This deck, clamped between case and gear cover, sets the centres of a steering servo's gears. Datum: centre of its lower joint face; X along, Z up, mm.

- Case below: 40 x 20, inner walls at 18.8 and 8.8. Screw posts fill its corners at -X as far as X = -15.15; its motor cradle starts at X = 1.3 and is open to the end wall within Y ±7.45. Cover at Z 3.5: inner radius 8.85 about X = ±10. O-ring, 0.6 cord, at each joint, 0.8 inside the case's edge.
- Screws 1.7 on 34.9 x 14.9.
- X = -10: bearing 5x9x3 from Z 4.2, 138 N. Sensor below: face Z 0.8, pilot 4x0.7, shaft Ø3 rising to the gear; lugs at Z -3.9, screws 1.7x5, 13.4 across.
- X = 1: bush Ø4x1.8 from Z 0.8; wheel Ø16.5, Z 2.65–3.65, entering sideways.
- X = 10.6: motor face Z 0, boss 6x1, M1.6x4 screws 11 across; pinion Ø3.9 to Z 4.2.
- X = 10: pin Ø2 from Z 5.5; hollow gear above, inside Ø7.6, ceiling Z 8.

Greased; 60,000 yearly.

So many seats in one piece call for moulding, and PA6-GF30 is stiff enough to keep the centres. A 1.2 mm floor has a tray on each side and an O-ring groove 0.47 mm deep in each rim, which squeezes the cord 22%. Lips locate the deck in the case and the cover on the deck.

The bearing sits by its inner ring on a hollow boss, so the sensor's shaft can pass. At its foot 138 N x 3.4 mm gives about 28 MPa. Eight narrow lands grip the ring. The shoulder below is cut back at X = -7.5 to clear the wheel.

The motor pinion stands where the pin should meet the floor. A 7 mm tower covers the pinion and carries the pin 2.4 mm deep in a boss that ends 0.1 mm under the gear's ceiling. It is open toward the wheel, and a core rising through the floor forms its room without a slide.

The part in build123d (millimetres):

```python
"""Gear deck. Here z = 0 is the servo's bottom face, so the brief's Z 0 is z = 26; X is the same."""

from collections import namedtuple
from math import radians, tan
from build123d import *

LENGTH, WIDTH, CORNER_R = 40, 20, 1
CASE_Z, DECK_Z, COVER_Z = 5, 26, 29.5  # the three joints
DRAFT, CORE_DRAFT = 1, 0.6
INSIDE_R = 0.3
OUTPUT_X = -10
BAY_R = 8.85
BUSH_BOSS_D = 6
TRAY_R, FLOOR_UNDER_Z, FLOOR_Z, PEDESTAL_D, PEDESTAL_H = 8.45, 26.8, 28, 10, 0.3
LIP_T, LIP_H, LIP_PLAY, COVER_PLAY, LEAD_IN = 0.8, 0.9, 0.1, 0.05, 0.3
CRUSH, PIN_CRUSH, CRUSH_ROOM = 0.03, 0.015, 0.04  # moulded seats grip by narrow lands, with room between them, all a side
TOWER_D, TOWER_ROOM_D, TOWER_ROOM_Z, TOWER_Z, PIN_BOSS_D = 7, 4.8, 30.8, 31.8, 4.2
CASE_WALL = 1.2
PORT_R = 2.3
SEAL_INSET = 0.8
GROOVE_W = 0.75
GROOVE_DEPTH = 0.47
SCREW_PITCH = (34.9, 14.9)
CLEAR_D = 1.9
Gear = namedtuple("Gear", "module teeth shift play")
PINION_PLAY = 0.05
MOTOR_PINION, FIRST_WHEEL = Gear(0.3, 10, 0.45, PINION_PLAY), Gear(0.3, 54, -0.45, 0.15)
FIRST_PINION, SECOND_WHEEL = Gear(0.3, 12, 0.4, PINION_PLAY), Gear(0.3, 48, -0.4, 0.15)
THIRD_PINION, OUTPUT_WHEEL = Gear(0.4, 13, 0.5, PINION_PLAY), Gear(0.4, 42, -0.5, 0.05)


def centres(pinion, wheel):
    return pinion.module * (pinion.teeth + wheel.teeth) / 2


def tip_r(gear):
    return gear.module * (gear.teeth / 2 + 1 + gear.shift)


CENTRE_X = OUTPUT_X + centres(THIRD_PINION, OUTPUT_WHEEL)
END_X = CENTRE_X + centres(FIRST_PINION, SECOND_WHEEL)
MOTOR_X = CENTRE_X + centres(MOTOR_PINION, FIRST_WHEEL)
END_PLAY = 0.1
PIN_D = 2
END_PIN_L = 8
BUSH_D = 4
BUSH_L = 1.8
BUSH_PRESS = 0.04
SECOND_Z = 30.3
HAT_H = 4.9
HAT_T = 1.2
GEARS_TOP_Z = 37.7
DECK_BUSH_Z, COVER_BUSH_Z = FLOOR_UNDER_Z, GEARS_TOP_Z + END_PLAY
SECOND_PINION_Z = SECOND_Z + HAT_H - HAT_T
END_PIN_Z = COVER_BUSH_Z + BUSH_L - END_PLAY - END_PIN_L
Bearing = namedtuple("Bearing", "bore outside width")
LOWER = Bearing(5, 9, 3)
OUTPUT_Z = 30.2
LOWER_BOSS_Z = OUTPUT_Z + LOWER.width - 0.2
MOTOR_BOSS_D = 6
MOTOR_BOSS_H = 1
MOTOR_SCREW_D = 1.6
MOTOR_SCREW_PITCH = 11
POT_H = 5.5
POT_LUG_T = 0.8
POT_SCREW_PITCH = 13.4
POT_SHAFT_D = 3
POT_PILOT_D, POT_PILOT_H = 4, 0.7
POT_SCREW_D = 1.7
POT_SCREW_L = 5
POT_Z = FLOOR_UNDER_Z - POT_H
ON_FLOOR = (Align.CENTER, Align.CENTER, Align.MIN)
HANGING = (Align.CENTER, Align.CENTER, Align.MAX)


def level(z):
    return Plane.XY.offset(z)


def edges_at(builder, z):
    return builder.edges().filter_by(Plane.XY).filter_by_position(Axis.Z, z - 0.01, z + 0.01)


def case_outline(z):
    """The outside of the mouldings, which lean in from the middle case."""
    lean = max(z - DECK_Z, CASE_Z - z, 0) * tan(radians(DRAFT))
    with BuildSketch(level(z)) as outline:
        RectangleRounded(LENGTH - 2 * lean, WIDTH - 2 * lean, CORNER_R - lean)
    return outline.sketch


def bay_outline(z, radius):
    """Outline of a tray, rounded about the axes of the output bearing and the end pin."""
    with BuildSketch(level(z)) as outline:
        SlotCenterToCenter(END_X - OUTPUT_X, 2 * radius)
    return outline.sketch


def seal_line(grow=0.0):
    """Length, width and corner radius of the case seals, which pass outside the screws."""
    width = WIDTH - 2 * SEAL_INSET + 2 * grow
    return LENGTH - WIDTH + width, width, (width - SCREW_PITCH[1]) / 2


def seal_groove(z):
    with BuildSketch(level(z)) as groove:
        RectangleRounded(*seal_line(GROOVE_W / 2))
        RectangleRounded(*seal_line(-GROOVE_W / 2), mode=Mode.SUBTRACT)
    return groove.sketch


def case_lips(z):
    """Four lips that locate a moulding inside the middle case."""
    inset = CASE_WALL + LIP_PLAY + LIP_T / 2
    start = -SCREW_PITCH[0] / 2 + PORT_R + 2 * LIP_PLAY
    with BuildSketch(level(z)) as lips:
        with Locations(((start + CENTRE_X) / 2, 0)), GridLocations(0, WIDTH - 2 * inset, 1, 2):
            RectangleRounded(CENTRE_X - start, LIP_T, 0.35)
        with Locations((LENGTH / 2 - inset, 0)), GridLocations(0, 10, 1, 2):
            RectangleRounded(LIP_T, 1.8, 0.35)
    return lips.sketch


def crush_seat(x, z, d, lands, crush=CRUSH):
    """A moulded seat whose flat lands crush on a part of diameter d: it grips across the mould's scatter without cracking."""
    with BuildSketch(level(z)) as seat:
        with Locations((x, 0)):
            Circle(d / 2 + CRUSH_ROOM)
            RegularPolygon(d / 2 - crush, lands, major_radius=False, mode=Mode.INTERSECT)
    return seat.sketch


def pinion_room():
    """The room for the motor pinion, which reaches under the whole boss of the end pin."""
    with BuildPart() as room:
        with BuildSketch(level(DECK_Z)), Locations(((END_X + MOTOR_X) / 2, 0)):
            Circle(TOWER_ROOM_D / 2 + 0.1)
        extrude(amount=TOWER_ROOM_Z - DECK_Z, taper=DRAFT)
    return room.part


pot_boss_z = POT_Z + POT_LUG_T
with BuildPart() as deck:
    # A tray on each side of the floor, with a seal groove in each rim
    extrude(case_outline(DECK_Z), COVER_Z - DECK_Z, taper=DRAFT)
    extrude(bay_outline(COVER_Z, TRAY_R), FLOOR_Z - COVER_Z, taper=DRAFT, mode=Mode.SUBTRACT)
    extrude(bay_outline(DECK_Z, TRAY_R), FLOOR_UNDER_Z - DECK_Z, taper=DRAFT, mode=Mode.SUBTRACT)
    fillet(edges_at(deck, FLOOR_Z) + edges_at(deck, FLOOR_UNDER_Z), INSIDE_R)
    extrude(seal_groove(COVER_Z), -GROOVE_DEPTH, mode=Mode.SUBTRACT)
    extrude(seal_groove(DECK_Z), GROOVE_DEPTH, mode=Mode.SUBTRACT)
    # Lips that locate it in the case, and four curved ones that locate the cover
    extrude(case_lips(DECK_Z - LIP_H), FLOOR_UNDER_Z - DECK_Z + LIP_H)
    chamfer(deck.edges().group_by(Axis.Z)[0], 0.25)
    with BuildSketch(level(FLOOR_Z)):
        for x, angles in ((OUTPUT_X, (123, 213)), (END_X, (33, -57))):
            for angle in angles:
                with BuildLine(mode=Mode.PRIVATE) as arc:
                    CenterArc((x, 0), BAY_R - COVER_PLAY - LIP_T / 2, angle, 24)
                SlotArc(arc.edge(), LIP_T)
    extrude(amount=COVER_Z + LIP_H - FLOOR_Z)
    chamfer(deck.edges().group_by(Axis.Z)[-1], 0.25)
    # Boss with eight crush lands for the lower bearing, on a pedestal; its shoulder is cut back beside the first wheel
    with Locations((OUTPUT_X, 0, FLOOR_Z)):
        Cone(PEDESTAL_D / 2 + PEDESTAL_H, PEDESTAL_D / 2, PEDESTAL_H, align=ON_FLOOR)
    with BuildSketch(level(FLOOR_Z)), Locations((OUTPUT_X, 0)):
        Circle(LOWER.bore / 2 + 0.45)
        with Locations((LOWER.bore, 0)):
            Rectangle(LOWER.bore, WIDTH, mode=Mode.SUBTRACT)
    extrude(amount=OUTPUT_Z - FLOOR_Z)
    with BuildPart() as boss:
        with Locations((OUTPUT_X, 0, OUTPUT_Z)):
            Cylinder(LOWER.bore / 2 + CRUSH, LOWER_BOSS_Z - OUTPUT_Z, align=ON_FLOOR)
        chamfer(boss.edges().group_by(Axis.Z)[-1], LEAD_IN)
        with BuildSketch(level(OUTPUT_Z)), Locations((OUTPUT_X, 0)):
            RegularPolygon(LOWER.bore / 2 - CRUSH_ROOM, 8, major_radius=False, rotation=180 / 8)
        extrude(amount=LOWER.width, mode=Mode.INTERSECT)
    with BuildSketch(level(FLOOR_UNDER_Z)), Locations((OUTPUT_X, 0)):
        Circle(POT_SHAFT_D / 2 + 0.18)
    extrude(amount=OUTPUT_Z + LOWER.width - FLOOR_UNDER_Z, taper=CORE_DRAFT, mode=Mode.SUBTRACT)
    # Seat that centres the potentiometer, and its screw bosses
    extrude(crush_seat(OUTPUT_X, FLOOR_UNDER_Z, POT_PILOT_D, 6), POT_PILOT_H + END_PLAY, mode=Mode.SUBTRACT)
    with Locations((OUTPUT_X, 0, FLOOR_UNDER_Z)):
        Cone(POT_PILOT_D / 2 + 0.2, POT_PILOT_D / 2 - 0.1, LEAD_IN, align=ON_FLOOR, mode=Mode.SUBTRACT)
    with BuildSketch(level(FLOOR_UNDER_Z)), Locations((OUTPUT_X, 0)), GridLocations(0, POT_SCREW_PITCH, 1, 2):
        Circle(POT_SCREW_D + 0.1)
    extrude(amount=pot_boss_z - FLOOR_UNDER_Z, taper=DRAFT)
    with BuildSketch(level(pot_boss_z)), Locations((OUTPUT_X, 0)), GridLocations(0, POT_SCREW_PITCH, 1, 2):
        Circle(0.4 * POT_SCREW_D)
    extrude(amount=POT_SCREW_L, taper=CORE_DRAFT, mode=Mode.SUBTRACT)
    # Seat for the centre bush
    bush_top = DECK_BUSH_Z + BUSH_L - 0.2
    with Locations((CENTRE_X, 0, DECK_Z)):
        Cylinder(BUSH_BOSS_D / 2, bush_top - DECK_Z, align=ON_FLOOR)
    with Locations((CENTRE_X, 0, bush_top)):
        Cylinder((BUSH_D - BUSH_PRESS) / 2, bush_top - DECK_BUSH_Z, align=HANGING, mode=Mode.SUBTRACT)
        Cone(BUSH_D / 2 - 0.1, BUSH_D / 2 + 0.2, LEAD_IN, align=HANGING, mode=Mode.SUBTRACT)
    # Tower over the motor pinion, open toward the first wheel; it carries the end pin
    with BuildSketch(level(FLOOR_Z)):
        with Locations((END_X, 0)):
            Circle(TOWER_D / 2)
        with Locations((CENTRE_X + tip_r(FIRST_WHEEL) + 0.3 - TOWER_D / 2, 0)):
            Rectangle(TOWER_D, WIDTH, mode=Mode.SUBTRACT)
    extrude(amount=TOWER_Z - FLOOR_Z, taper=DRAFT)
    with BuildSketch(level(TOWER_ROOM_Z)), Locations((END_X, 0)):
        Circle(PIN_BOSS_D / 2)
    extrude(amount=SECOND_PINION_Z - END_PLAY - TOWER_ROOM_Z, taper=DRAFT)
    extrude(crush_seat(END_X, END_PIN_Z, PIN_D, 6, PIN_CRUSH), END_PIN_L, mode=Mode.SUBTRACT)
    with Locations((END_X, 0, SECOND_PINION_Z - END_PLAY)):
        Cone(PIN_D / 2 - 0.1, PIN_D / 2 + 0.2, LEAD_IN, align=HANGING, mode=Mode.SUBTRACT)
    add(pinion_room(), mode=Mode.SUBTRACT)
    # Seat that centres the motor, with a pad under each of its screws
    with BuildSketch(level(DECK_Z)), Locations((MOTOR_X, 0)):
        Circle(MOTOR_BOSS_D / 2 + 1.2)
        SlotCenterToCenter(MOTOR_SCREW_PITCH, 2 * MOTOR_SCREW_D + 0.4, rotation=90)
    extrude(amount=FLOOR_UNDER_Z - DECK_Z)
    with Locations((MOTOR_X, 0, DECK_Z)):
        Cylinder(MOTOR_BOSS_D / 2 + 0.02, MOTOR_BOSS_H + END_PLAY, align=ON_FLOOR, mode=Mode.SUBTRACT)
        Cone(MOTOR_BOSS_D / 2 + LEAD_IN, MOTOR_BOSS_D / 2, LEAD_IN, align=ON_FLOOR, mode=Mode.SUBTRACT)
        with GridLocations(0, MOTOR_SCREW_PITCH, 1, 2):
            Cylinder(MOTOR_SCREW_D / 2 + 0.1, FLOOR_Z - DECK_Z, align=ON_FLOOR, mode=Mode.SUBTRACT)
    # Holes for the case screws
    with BuildSketch(level(DECK_Z)), GridLocations(*SCREW_PITCH, 2, 2):
        Circle(CLEAR_D / 2)
    extrude(amount=COVER_Z - DECK_Z, taper=CORE_DRAFT, mode=Mode.SUBTRACT)

result = deck.part
```
